The rump of a life-size foam dinosaur must keep its shape when visitors lean on it. One rib a side, in an upright plane across the animal, backs the foam there.

- Datum: the axis of the tail tube, 30 mm in diameter. A spine tube, 12 mm in diameter, passes 250 mm above it. Toward the rear the tail tube falls at 5° and the spine at 41°. Both are mild steel, and the rib joins them.
- The foam's inner face lies about 115 mm out at the height of the datum, 150 mm out at 100 mm up, and 133 mm out at 175 mm up. From the rib's first bend to its last, a strip of foam 20 mm wide stands in from this face to the rib's centre line. The rib is glued into a groove in the strip, with 0.1 mm of room all round.
- A hand pushes inward with 100 N anywhere on it.
- 600 ribs a year; dry conditions.

The rib has to follow a curved wall and weld to two tubes, so I bend it from mild steel tube, 10 × 1 mm.

From the spine it runs level to 55 mm out, slopes to corners at 128 and 142 mm, returns to 105 mm, and runs level to the tail tube. Its outer side thus stays within about 8 mm of the foam's inner face, measured square to it. The grooved strip bridges that gap, and the glue line stays thin. The level ends meet both tubes squarely at their sides. Cut flat, they would touch each tube only on a line; beside it the gap would open to 2.7 mm at the spine and 0.9 mm at the tail tube, too much for a sound weld on a 1 mm wall. So these ends run on by 2.7 and 0.9 mm and are coped to radii of 6 and 15 mm, along the slopes of the tubes, which makes left and right ribs mirror images, 300 of each a year. Both start as the same bent tube and differ only in their copes; the program draws the right one.

All four bends have a radius of 30 mm, three times the diameter, so one former makes them and the thin wall doesn't fold. A 100 N push halfway up a 250 mm span gives 6.3 N m; over 58 mm³ that is 108 MPa, under half of yield.

The part in CadQuery (millimetres):

```python
"""Right rump rib, drawn flat: x runs out from the animal's middle, y up from the floor, and z toward the tail. The left rib is its mirror image. The tail tube's axis, the datum, is at y = 335.75."""

import math
import cadquery as cq

WHEELBASE = 675
BEAM = 30
THIN_WALL = 1.2
RAIL_Z = 348
TOP_Z = 640
TAIL_TUBE = (30, THIN_WALL, 450)
TAIL_DROOP = 5
RIB_TUBE = (10, 1, 30)
HOOP_TUBE = (12, 1, 30)
RUMP_RIB_X, RUMP_CORNERS = 830, [55, (128, 510), (142, 410), 105]  # place along the animal; corners, out from its middle and up from the floor: the first and the last lie level with the rib's ends
SPINE_KNEE, SPINE_FOOT, SPINE_LEG = 768, 270, 140  # place of the spine's first bend along the animal; of its second, along the tail tube and above it
TAIL = cq.Plane(
    origin=(WHEELBASE + BEAM / 2, 0, RAIL_Z),
    xDir=(math.cos(math.radians(TAIL_DROOP)), 0, -math.sin(math.radians(TAIL_DROOP))),
    normal=(math.sin(math.radians(TAIL_DROOP)), 0, math.cos(math.radians(TAIL_DROOP))),
)
SPINE_BEND = TAIL.toWorldCoords((SPINE_FOOT, 0, SPINE_LEG)).toTuple()[::2]
RUMP_TOP = TOP_Z + (SPINE_BEND[1] - TOP_Z) * (RUMP_RIB_X - SPINE_KNEE) / (SPINE_BEND[0] - SPINE_KNEE)
RUMP_FOOT = RAIL_Z - (RUMP_RIB_X - TAIL.origin.x) * math.tan(math.radians(TAIL_DROOP))
SPINE_DROOP = math.degrees(math.atan2(TOP_Z - SPINE_BEND[1], SPINE_BEND[0] - SPINE_KNEE))
RUMP_RIB = (*RIB_TUBE, [(0, RUMP_TOP), (RUMP_CORNERS[0], RUMP_TOP), *RUMP_CORNERS[1:3], (RUMP_CORNERS[3], RUMP_FOOT), (0, RUMP_FOOT)])  # drawn on to the axes of spine and tail tube, then coped


def bent_tube(d, wall, radius, corners):
    points = [cq.Vector(*corner) for corner in corners]
    line = cq.Wire.makePolygon(points).fillet(radius)
    return (
        cq.Workplane(cq.Plane(origin=points[0], normal=points[1] - points[0]))
        .circle(d / 2)
        .circle(d / 2 - wall)
        .sweep(line)
    )


def make_right_rump_rib():
    """Each end is coped to the tube that it is welded to, along that tube's slope."""
    rib = bent_tube(*RUMP_RIB)
    for d, y, droop in ((HOOP_TUBE[0], RUMP_TOP, SPINE_DROOP), (TAIL_TUBE[0], RUMP_FOOT, TAIL_DROOP)):
        tube = (
            cq.Workplane("XY")
            .cylinder(2 * RIB_TUBE[0], d / 2)
            .rotate((0, 0, 0), (1, 0, 0), droop)
            .translate((0, y, 0))
        )
        rib = rib.cut(tube)
    return rib


result = make_right_rump_rib()
```
